Design the middle body section of a tank washing head, which is also the fixed ring of its three planetary stages. Heights are from the lower housing's end face, upward.

The two housings are 65 mm across and their end faces are 24.5 mm apart. Each offers an M56 × 1.5 female thread 11 mm deep, then a 52 mm pilot bore, to 21.5 mm in all. Both joints must seal and take 80 N m of tightening, on anti-seize paste, as the housings are of 316.

All planets are of PPSU and have 24 teeth, module 0.7, 20 degrees, shift −0.4, and orbit at 12.6 mm radius. They run at −2.65 to 2.35, 8.05 to 13.05 and 18.75 to 27.75 mm. A 43.95 mm flange comes in from below, seals in this piece's bore with an O-ring, and must stop at −3.75. From 28.25 upward a 35 mm disc turns.

Inside is water at 150 bar, 225 at the test, without oil. The gears react with up to 10 N m. Yearly need: 300.

The planets' pitch radius is 8.4 mm, so the ring's is 12.6 + 8.4 = 21 mm: 60 teeth. One set of teeth serves all three stages, 33 mm long from −3.75 to 29.25.

It is turned from 316 and the teeth are broached straight through. For that the bore on both sides is 44 mm, wider than the 43.2 mm tooth roots. The lower step this leaves is the stop for the flange.

Both ends are spigots with a thread, a relief, a 51.95 mm pilot and an O-ring groove near the tip. Between thread and groove the wall is 4 mm, and carries 91 MPa at 150 bar and 137 at the test, under the 205 or so at which 316 yields. In the groove 2.4 mm is enough, since the O-ring presses back from outside.

Two rows of twelve round notches in the 24.5 mm band let a spanner hold this piece while either housing is turned.

The part in CadQuery (millimetres):

```python
"""Ring gear."""

import math
import cadquery as cq

EDGE = 0.5  # chamfer on edges and lead-ins
FINE_EDGE = 0.3
SLIP = 0.05  # a pilot is this much under its bore
FLOAT = 0.1  # room at each running face
END_PLAY = 0.25  # room at the end of a stack of pieces
BODY_D = 65
INLET_H = 43
BAND_H = 24.5
NOTCHES, NOTCH_D, NOTCH_AT, NOTCH_END_R = 12, 20, 40.2, 2  # grip for a spanner
NOTCH_H = 8.5
JOINT_D = 56
JOINT_L = 11
RELIEF_W = 2.5
RELIEF_UNDER = 2.4
PILOT_D, SPIGOT_L, SOCKET_L, JOINT_GLAND_AT = 52, 21, 21.5, 16
LEAD_L, LEAD_D = 1.5, 1.2  # the cone that an O-ring slides in on
GLAND_W = 2.7
GLAND_DEEP = 1.6
FLANGE_T = 6
BOLT_HEAD = 4
CHAMBER_D = 44  # the bore on both sides of the teeth
DIVIDER_H = 17.5
WASHER_T = 1
MODULE, PRESSURE_ANGLE, SHIFT, BACKLASH = 0.7, 20, 0.4, 0.06
RING_TEETH = 60
NARROW_W = 5
FACE_W = 9
RING_BORE = 40.6
DISC_T = 4.5
Z_FLANGE = BOLT_HEAD
Z_INLET = Z_FLANGE + FLANGE_T
Z_BAND = Z_INLET + INLET_H
Z_DIVIDER = Z_BAND - SOCKET_L + END_PLAY
Z_TEETH = Z_DIVIDER + DIVIDER_H
STAGE_H = NARROW_W + DISC_T + WASHER_T + 2 * FLOAT
Z_THIRD = Z_TEETH + WASHER_T + FLOAT + 2 * STAGE_H
Z_SHAFT = Z_THIRD + FACE_W + 2 * END_PLAY


def chamfered(corners):
    """The corners of a half section as plain (diameter, z) points, with their chamfers cut."""
    points = []
    for k, (d, z, *size) in enumerate(corners):
        if not size:
            points.append((d, z))
            continue
        for other in (corners[k - 1], corners[(k + 1) % len(corners)]):
            part = size[0] / math.hypot((other[0] - d) / 2, other[1] - z)
            points.append((d + (other[0] - d) * part, z + (other[1] - z) * part))
    return points


def turned(corners):
    """The half section revolved about Z."""
    points = [(d / 2, z) for d, z in chamfered(corners)]
    return cq.Workplane("XZ").polyline(points).close().revolve(360, (0, 0, 0), (0, 1, 0))


def turned_groove(groove):
    """A groove is (floor diameter, mouth diameter, from z, to z)."""
    floor, mouth, low, high = groove
    mouth += math.copysign(FINE_EDGE, mouth - floor)
    return turned([(floor, low), (mouth, low), (mouth, high), (floor, high)])


def polar(radius, degrees):
    return radius * math.cos(math.radians(degrees)), radius * math.sin(math.radians(degrees))


def involute(angle):
    return math.tan(angle) - angle


def gear_flank(teeth, shift, thinner, inner, outer):
    """One flank from radius inner to outer: (radius, degrees from the tooth's middle)."""
    alpha, pitch = math.radians(PRESSURE_ANGLE), MODULE * teeth / 2
    base = pitch * math.cos(alpha)
    half = (MODULE * (math.pi / 2 + 2 * shift * math.tan(alpha)) - thinner) / (2 * pitch) + involute(alpha)
    radii = [inner + (outer - inner) * (k / 4) ** 1.5 for k in range(5)]
    return [(r, math.degrees(half - involute(math.acos(base / r)))) for r in radii]


def gear_outline(teeth, shift, thinner, inner, outer, z):
    """An involute spur gear with a tooth on +X."""
    flank, step = gear_flank(teeth, shift, thinner, inner, outer), 360 / teeth
    foot, tip = flank[0][1], flank[-1][1]
    outline = cq.Workplane("XY", origin=(0, 0, z))
    for middle in (k * step for k in range(teeth)):
        outline = (
            outline.spline([polar(r, middle - a) for r, a in flank])
            .threePointArc(polar(outer, middle), polar(outer, middle + tip))
            .spline([polar(r, middle + a) for r, a in reversed(flank)])
            .threePointArc(polar(inner, middle + step / 2), polar(inner, middle + step - foot))
        )
    return outline.close()


def notches(z, length):
    """The spanner notches from the end face at z; a negative length runs downward."""
    return (
        cq.Workplane("XY", origin=(0, 0, z))
        .polarArray(NOTCH_AT, 0, 360, NOTCHES)
        .circle(NOTCH_D / 2)
        .extrude(length)
        .faces(">Z" if length > 0 else "<Z")
        .edges()
        .fillet(NOTCH_END_R)
    )


def spigot_corners(shoulder, way):
    """The male half of a body joint, from its shoulder to the lead-in of its bore."""
    corners = [(BODY_D, 0, EDGE), (JOINT_D, 0), (JOINT_D, JOINT_L, 1), (PILOT_D - SLIP, JOINT_L), (PILOT_D - SLIP, SPIGOT_L, EDGE),
               (CHAMBER_D + LEAD_D, SPIGOT_L), (CHAMBER_D, SPIGOT_L - LEAD_L)]
    return [(d, shoulder + way * s, *size) for d, s, *size in corners]


TEETH_FROM, TEETH_TO = Z_TEETH - Z_BAND, Z_SHAFT + 1 - Z_BAND
RING_ROOT_R = MODULE * (RING_TEETH / 2 - SHIFT + 1.25)
RING_SECTION = [*spigot_corners(0, -1)[::-1], *spigot_corners(BAND_H, 1),
                (CHAMBER_D, TEETH_TO), (RING_BORE, TEETH_TO, FINE_EDGE), (RING_BORE, TEETH_FROM, FINE_EDGE), (CHAMBER_D, TEETH_FROM)]
RING_RELIEFS = [(JOINT_D - RELIEF_UNDER, JOINT_D, z, z + RELIEF_W) for z in (-RELIEF_W, BAND_H)]
RING_GLANDS = [(PILOT_D - 2 * GLAND_DEEP, PILOT_D, z, z + GLAND_W) for z in (-JOINT_GLAND_AT - GLAND_W, BAND_H + JOINT_GLAND_AT)]

ring = turned(RING_SECTION)
for groove in RING_RELIEFS + RING_GLANDS:
    ring = ring.cut(turned_groove(groove))
ring = ring.cut(notches(0, NOTCH_H)).cut(notches(BAND_H, -NOTCH_H))
teeth_cutter = gear_outline(
    RING_TEETH, -SHIFT, -BACKLASH, RING_BORE / 2 - FINE_EDGE, RING_ROOT_R, TEETH_FROM
).extrude(TEETH_TO - TEETH_FROM)

result = ring.cut(teeth_cutter)
```
